Four supports keep a 0.85 kg cold station still on a laboratory bench while someone pipettes. That makes 20,000 a year.

Requirements:
- Fit a round polypropylene pocket, open downward and 2 mm deep: 11.6 mm across at its floor, 11.35 at a neck just inside the mouth, with a lead-in 12.5 wide.
- Stay in when the station is lifted or slid; adhesives hold poorly on this plastic.
- Keep the pocket's mouth at least 0.5 mm off the bench under 110 N on one foot.
- Together, resist a 4 N sideways push.
- Stand −25 °C, condensation, 70% ethanol and dilute bleach.

Grip on the bench and a press fit both point to rubber. EPDM stays elastic at −25 °C and stands water, alcohol and dilute bleach. With friction of about 0.6, the station's 8.3 N resists some 5 N; that needs a test on a wet bench.

A plain disc is enough, because the pocket's narrowing mouth does the holding. At 12 mm across it is squeezed by 0.4 mm at the pocket floor and 0.65 at the neck, yet it still enters the 12.5 mm lead-in. At 3 mm high it stands 1 mm out of the pocket. Under 110 N it carries 110 / 113 = 1.0 MPa and should give about 0.3 mm of that millimetre, which needs a test.

With no features to mould, the discs are die-cut from 3 mm sheet, and either face can go in first.

The model, in CadQuery:

```python
"""Foot."""

import cadquery as cq

FOOT_D = 12
FOOT_H = 3

# a rubber disc, pressed into a pocket under the station
foot = cq.Workplane("XY").circle(FOOT_D / 2).extrude(FOOT_H)

result = foot
```
